This piece holds a scrubber's two squeegee blades apart and forms the suction chamber between them.

Datum: centre of the suction port, on the underside of the clamping bar's roof; x ahead, z up. The rear blade's outer face follows a 517 mm radius centred at x 485.5, the front one's a 638 mm radius centred at x 660. Both blades are 3 mm thick rubber, from z −2.5 to −54.5, with tips at y ±350 and ±325. Their slots, 19 high and 4.5 wide, are centred at z −32.5: rear at y ±70, ±200, ±326; front at ±70, ±190, ±305.

The bar presses down over both blades. Its side walls start at the blades' outer faces at z −36.5, and close in by 1.6° up to its roof. M6 thumb screws pull from above at x 19, y ±168. The port's hose tube has a 28.5 mm bore at its upper mouth, which narrows to 27 mm at the roof. Suction reaches 12 kPa, in dirty water. 2,000 a year.

The blades must hang straight over almost 700 mm while a bar squeezes them, so the core needs stiffness in thin walls. Glass-filled PA6 gives that, and moulding makes the curved faces and the pegs in one shot.

The core is a crescent-shaped channel, open below, 668 mm long and 44.5 mm high. Its long walls are 2.5 to 2.9 mm, its end walls 3 to 3.4 mm and its roof 3 mm. The hollow is the suction chamber, and a 27 mm hole in the roof leads to the hose.

Above the pegs' middle the sides draft inward by only about 0.6°, less than the bar's walls close in. So the gap shrinks to about 2.4 mm at the blades' upper edge, so the 3 mm rubber is clamped hardest there.

Twelve pegs, 18 high and up to 4 mm wide, locate the blades. They stop 1 mm short of the rubber's outer face, so that the bar presses rubber, not pegs. At their upper ends the bar's wall has closed in by 0.36 mm, which leaves 0.64 mm. Pegs that stop 0.5 mm short would keep only 0.14 mm there, less than the two parts' scatter. The mould parts through them. Two bosses take threaded inserts for the thumb screws, so blades change without tools. Their holes are 8 mm, because 7 mm is about 1 mm too tight for a usual M6 press-in insert. Such an insert needs about 3.3 mm of wall. Bosses of 13 mm would leave 2.5 mm, so they are 15 mm, which leaves 3.5 mm.

The model, in CadQuery:

```python
"""Blade core. The brief's datum lies at x -265, z 79.5 here; x ahead and z up, as there."""

import math
import cadquery as cq

CORNER = 1.5
REAR_ARC, FRONT_ARC = (220.5, 517), (395, 638)  # centre x and radius of each blade's outer face
BLADE_T = 3
BAR_Z = (43, 83)
BAR_WALL = 3.5
CORE_Z = 35
CORE_END = 334
PEG_Z = 47
REAR_PEGS = (70, 200, 326)
FRONT_PEGS = (70, 190, 305)
CORE_PORT = 27  # the suction hole in the blade core
PORT_X = -265
CORE_SCREW = (-246, 168)


def tan(a):
    return math.tan(math.radians(a))


def pairs(points):
    """Each (x, y) and its twin on the other side."""
    return [(x, side * y) for x, y in points for side in (-1, 1)]


def mirrored(half):
    """Corners on the +u side, listed upward, and their twins."""
    return [*half, *((-u, v) for u, v in reversed(half))]


def arc_point(arc, y):
    return arc[0] - math.sqrt(arc[1] ** 2 - y * y), y


def crescent(levels, end):
    """Between the two blades' arcs; each level is z and how far it stands beyond the blades' outer faces."""
    def disc(arc, way):
        rim = [(arc[1] + way * out, z) for z, out in levels]
        rim = [(rim[0][0], rim[0][1] - 1), *rim, (rim[-1][0], rim[-1][1] + 1)]
        return (
            cq.Workplane("XZ", origin=(arc[0], 0, 0))
            .polyline([(0, rim[0][1]), *rim, (0, rim[-1][1])])
            .close()
            .revolve(360, (0, 0), (0, 1))
        )

    ends = (
        cq.Workplane("YZ", origin=(-330, 0, 0))
        .polyline(mirrored([(end + out - levels[0][1], z) for z, out in levels]))
        .close()
        .extrude(230)
    )
    return ends.intersect(disc(REAR_ARC, 1)).cut(disc(FRONT_ARC, -1))


def peg_planes(arc, spots, way):
    """On a blade's outer face at each peg, looking out of the bar."""
    points = [arc_point(arc, side * y) for y in spots for side in (-1, 1)]
    return [cq.Plane((x, y, PEG_Z), (0, 0, 1), ((x - arc[0]) * way, y * way, 0)) for x, y in points]


top = BAR_Z[1] - BAR_WALL

# the outside, with its pegs
hull = crescent([(CORE_Z, -BLADE_T - 0.15), (PEG_Z, -BLADE_T), (top, -BLADE_T - 0.35)], CORE_END)
peg = (
    cq.Sketch()
    .polygon([(-9, -1.7), (0, -2), (9, -1.7), (9, 1.7), (0, 2), (-9, 1.7), (-9, -1.7)])
    .vertices("<X or >X")
    .fillet(1)
)
for plane in peg_planes(REAR_ARC, REAR_PEGS, 1) + peg_planes(FRONT_ARC, FRONT_PEGS, -1):
    hull = hull.union(cq.Workplane(plane).workplane(offset=-BLADE_T - 1).placeSketch(peg).extrude(BLADE_T))

# the room inside, less the screw bosses that hang from its ceiling
ends = crescent([(CORE_Z - 1, -BLADE_T - 2.6), (top - 3, -BLADE_T - 3.2)], CORE_END - 3)
room = cq.Workplane(
    obj=cq.Solid.makeLoft([ends.faces(side).val().outerWire() for side in ("<Z", ">Z")])
)
room = room.edges().filter(lambda e: e.Center().z > CORE_Z).fillet(CORNER)
for x, y in pairs([CORE_SCREW]):
    room = room.cut(cq.Solid.makeCone(7.5, 7.5 + 12 * tan(0.6), 12, cq.Vector(x, y, top - 13)))
room = room.faces(">Z").edges(cq.selectors.RadiusNthSelector(0)).fillet(CORNER)

core = (
    hull.cut(room)
    .faces(">Z")
    .workplane(origin=(0, 0, top))
    .pushPoints(pairs([CORE_SCREW]))
    .hole(8, 14)  # for M6 press-in inserts
    .faces(">Z")
    .workplane(origin=(0, 0, top))
    .pushPoints([(PORT_X, 0)])
    .hole(CORE_PORT, 4)
)

result = core
```
